The fixed outer burr of a hand coffee mill; 10,000 a year. Datum: its lower face, on the shaft axis.

- **Cone burr inside:** 32 mm at its widest, 20 degrees half angle, 30 fine teeth. At the finest setting its widest edge is level with the datum and touches you; at the coarsest it is 4 mm lower.
- **Support below:** 38 mm socket with a 1 mm chamfer at its mouth, top face at +5. It centres you to the shaft.
- **Funnel above:** 38 mm socket from +9 to +16 with a 1 mm chamfer at its mouth, outlet 34.5 mm.
- **Screws:** two of 3.5 mm, 24.75 mm either side of the axis, pass between support and funnel.

Whole beans enter on top and grounds leave below by gravity. Grinding takes 2.5 N m, a jam 6.4 N m, with 150 N upwards. Food contact, never washed, one 40 g fill a day for ten years.

Ten years of cutting needs hard teeth, and food contact needs steel that does not rust: stainless 420, hardened to about 54 HRC. The lugs reach 59 mm across on a 38 mm body, so the blank is forged, with 5 degrees of draft from a parting line at half the lugs' height. Turning and tooth milling follow, then hardening, then grinding of the foot and the outlet band.

The foot is 37.97 mm, a close fit because it centres the ring. The top is 37.9 mm, looser, so that the two sockets do not fight. The 4 mm lugs fill the space between support and funnel; a jam puts about 130 N on each screw.

The mouth is 35 mm wide, with 12 coarse flutes to crack beans. Towards the outlet 24 saw teeth fade from about 1 mm deep to 0.1 mm at the outlet, which sizes the grounds. With 24 against 30, only six pairs of teeth meet at once.

The model, in FreeCAD:

```python
"""Ring burr."""

import FreeCAD as App
import Part
from FreeCAD import Vector
from math import cos, radians, sin, sqrt, tan

TAPER, DRAFT = 20, 5  # half angle of the grinding band, forging draft
CONE_D = 32
RING_D, RING_H, RING_BAND, MOUTH = 38, 16, 8, 35
RING_FOOT, LUG_T, FOOT_FIT, SPIGOT_FIT = 5, 4, 0.03, 0.1  # the foot sits in the support bar, the top in the funnel
SOCKET_D = 42.5
RING_ROOT = 0.8
BOLT_PITCH, BOLT_HOLE, LUG_W, LUG_R = 49.5, 3.8, 9.5, 3
RING_COARSE = 12, 4, (16.4, 0, 18.5), (11.2, -22, 2)
RING_FINE = 24, 2, [(15.2, 0, -0.4), (12.5, 14, 12)], [(15.1, 9.5, -0.4), (11.3, 19, 12)]
SLOPE = tan(radians(TAPER))
THROAT_R = CONE_D / 2 - RING_BAND * SLOPE
SPIGOT_H = RING_H - RING_FOOT - LUG_T
BOLTS = [(x * BOLT_PITCH / 2, 0) for x in (-1, 1)]


def turned(*points):
    """A round piece from its half section, as (radius, height)."""
    section = [Vector(r, 0, z) for r, z in points]
    face = Part.Face(Part.makePolygon(section + section[:1]))
    return face.revolve(Vector(0, 0, 0), Vector(0, 0, 1), 360)


def eared(ear, root, inset, height):
    """The outline that ring burr, funnel and support bar share: a circle with an ear for each burr screw."""
    disc_r, ear_r, bolt_x = SOCKET_D / 2, ear / 2, BOLT_PITCH / 2
    # centre of the fillet between circle and ear
    x = (bolt_x**2 + (disc_r + root) ** 2 - (ear_r + root) ** 2) / (2 * bolt_x)
    centre = Vector(x, sqrt((disc_r + root) ** 2 - x**2), 0)
    bolt = Vector(bolt_x, 0, 0)
    on_disc = centre * ((disc_r - inset) / (disc_r + root))
    on_ear = bolt + (centre - bolt) * ((ear_r - inset) / (ear_r + root))
    middle = centre + (on_disc + on_ear - centre * 2).normalize() * (root + inset)

    half = [on_ear, middle, on_disc, Vector(0, disc_r - inset, 0)]
    half += [Vector(-p.x, p.y, 0) for p in (on_disc, middle, on_ear)]
    half.append(Vector(-(bolt_x + ear_r - inset), 0, 0))
    points = [Vector(s * p.x, s * p.y, height) for s in (1, -1) for p in half]
    points.append(points[0])
    return Part.Wire([Part.Arc(*points[i : i + 3]).toShape() for i in range(0, 16, 2)])


def slot(start, end, width, normal):
    """A slot face with its round ends centred on start and end."""
    tip = (end - start).normalize() * (width / 2)
    side = normal.cross(tip)
    outline = [
        Part.LineSegment(start - side, end - side),
        Part.Arc(end - side, end + tip, end + side),
        Part.LineSegment(end + side, start + side),
        Part.Arc(start + side, start - tip, start - side),
    ]
    return Part.Face(Part.Wire([curve.toShape() for curve in outline]))


def flute_end(radius, angle, height):
    return Vector(radius * cos(radians(angle)), radius * sin(radians(angle)), height)


def around(tool, count):
    return [tool.rotated(Vector(0, 0, 0), Vector(0, 0, 1), 360 * k / count) for k in range(count)]


def flutes(count, width, start, end):
    """Round-bottomed flutes, open toward the end of the burr at which they start. They catch and crack the beans."""
    a, b = flute_end(*start), flute_end(*end)
    along = (b - a).normalize()
    out = Vector(0, 0, a.z - b.z)
    across = (out - along * out.dot(along)).normalize()
    flute = slot(a, a + across * width, width, along).extrude(along * ((b - a).Length + 1))
    return around(flute, count)


def tooth_lines(root, back):
    """The centre lines of the three grooves that make the gap of a saw tooth: back, middle and root."""
    root, back = [[flute_end(*end) for end in line] for line in (root, back)]
    return back, [(a + b) * 0.5 for a, b in zip(root, back)], root


def saw_teeth(count, width, root, back):
    """The gaps between teeth with a steep face and a long back, open toward the end of the burr at which they start."""
    grooves = []
    for a, b in tooth_lines(root, back):
        run = b - a
        groove = slot(a, a + Vector(2 * run.x, 2 * run.y, 0), width, Vector(0, 0, 1))
        grooves.append(groove.extrude(run))
    gap = grooves[0].fuse(grooves[1]).fuse(grooves[2]).removeSplitter()
    return around(gap, count)


def ring_lugs(height):
    """The forged flange of the ring with its two lugs, parted at half height."""
    inset = height / 2 * tan(radians(DRAFT))
    sections = [
        eared(LUG_W, LUG_R, inset, RING_FOOT),
        eared(LUG_W, LUG_R, 0, RING_FOOT + height / 2),
        eared(LUG_W, LUG_R, inset, RING_FOOT + height),
    ]
    return Part.makeLoft(sections, True, True)


RING_SECTION = [(CONE_D / 2, 0), (THROAT_R, RING_BAND), (THROAT_R, RING_H - MOUTH / 2 + THROAT_R), (MOUTH / 2, RING_H)]

teeth = flutes(*RING_COARSE) + saw_teeth(*RING_FINE)
foot = Part.makeCylinder((RING_D - FOOT_FIT) / 2, RING_FOOT)
spigot = Part.makeCylinder((RING_D - SPIGOT_FIT) / 2, SPIGOT_H, Vector(0, 0, RING_H - SPIGOT_H))
piece = ring_lugs(LUG_T).fuse(foot).fuse(spigot)
roots = [
    edge
    for edge in piece.Edges
    if edge.isClosed()
    and isinstance(edge.Curve, Part.Circle)
    and RING_FOOT - 1 < edge.CenterOfMass.z < RING_H - 1
]
piece = piece.makeFillet(RING_ROOT, roots)
piece = piece.cut(turned((0, 0), *RING_SECTION, (0, RING_H)))
for x, y in BOLTS:
    piece = piece.cut(Part.makeCylinder(BOLT_HOLE / 2, RING_H, Vector(x, y, 0)))
for flute in teeth:
    piece = piece.cut(flute)

result = piece.removeSplitter()
Part.show(result)
```
